The casing and circuit boards of a small vacuum gauge stand on this part, which sits on the gauge's steel housing. Heights are from its lower face; angles are counted with the back at 90°.

- Housing: seat Ø32.95 below a Ø36 shoulder, whose underside is at 8. The part arrives from below, over a Ø30 flange.
- An M32 × 1 nut, Ø39.5 × 4, clamps it upward with 2.3 kN and must not project below 0.
- Casing: tube Ø55 with a Ø52.4 bore, lower edge at 0.6. Two M2 × 6 countersunk screws enter radially at 60° and 120°, height 6.6, reaching to radius 21.4.
- Three spacers with M2.5 × 6 studs stand at height 12.5, radius 22.5, at 90°, 218° and 322°.
- A hand pushes 150 N sideways, 61 mm above the shoulder.
- Mass: 50 g at most.
- 4,000 a year.

At 50 g, steel is out: this shape has about 13.3 cm³, which is 36 g in aluminium and 106 g in steel. It is turned from thick 6061 tube, with the casing's seat and the housing's bore cut in one chucking so that they run true to each other.

The Ø33 bore passes the flange and fits the housing with 0.05 mm play. A Ø40 × 4 recess below hides the nut, and a Ø38 pocket above clears the shoulder. Between them remains a 4 mm web, which is what the nut clamps.

The casing slides over a Ø52.35 seat and stands on a Ø54 step, 0.6 high. Its two screws enter the outer ring at the height of the web, in holes 5.5 deep.

The spacers' threads are 7.5 deep for 6 mm studs, so the hexagons seat before the studs touch bottom. Their mouths are countersunk.

The part in CadQuery (millimetres):

```python
"""Base."""

from math import cos, radians, sin
import cadquery as cq

SLIP = 0.05
EDGE = 0.3
M = 2.5
M_TAP = 7.5
M_MOUTH = 3.4
SIDE_M = 2
SIDE_TAP = 5.5
SIDE_ANGLES, SIDE_Z = (60, 120), 6  # under the nameplate, which seals the calibrated gauge
SPACER_R, SPACER_ANGLES = 22.5, (90, 218, 322)  # the connector lies between them
BASE_SEAT, BASE_H, BASE_FLOOR, BASE_BORE, BASE_POCKET, STEP_D, STEP_H = 52.4, 12.5, 8, 33, 38, 54, 0.6
NUT_H = 4
NUT_RECESS = 40
BASE_D = BASE_SEAT - SLIP
SPACERS = [(SPACER_R * cos(radians(a)), SPACER_R * sin(radians(a))) for a in SPACER_ANGLES]

step = cq.Workplane("XY").circle(STEP_D / 2).extrude(STEP_H).faces("<Z").edges().chamfer(EDGE)
nut_recess = cq.Workplane("XY").circle(NUT_RECESS / 2).extrude(NUT_H)

base = (
    cq.Workplane("XY")
    .circle(BASE_D / 2)
    .extrude(BASE_H)
    .faces(">Z")
    .edges()
    .chamfer(EDGE)
    .union(step)
    .faces(">Z")
    .workplane(origin=(0, 0, BASE_H))
    .cboreHole(BASE_BORE, BASE_POCKET, BASE_H - BASE_FLOOR)
    .cut(nut_recess)
)
base = base.edges("%CIRCLE").edges(cq.selectors.RadiusNthSelector(0)).edges(">Z").chamfer(EDGE)
base = (
    base.faces(">Z")
    .workplane(origin=(0, 0, BASE_H))
    .pushPoints(SPACERS)
    .cskHole(M, M_MOUTH, 90, M_TAP)
)

side_hole = (
    cq.Workplane("YZ", origin=(BASE_D / 2, 0, STEP_H + SIDE_Z))
    .circle(SIDE_M / 2)
    .extrude(-SIDE_TAP)
)
for a in SIDE_ANGLES:
    base = base.cut(side_hole.rotate((0, 0, 0), (0, 0, 1), a))

result = base
```
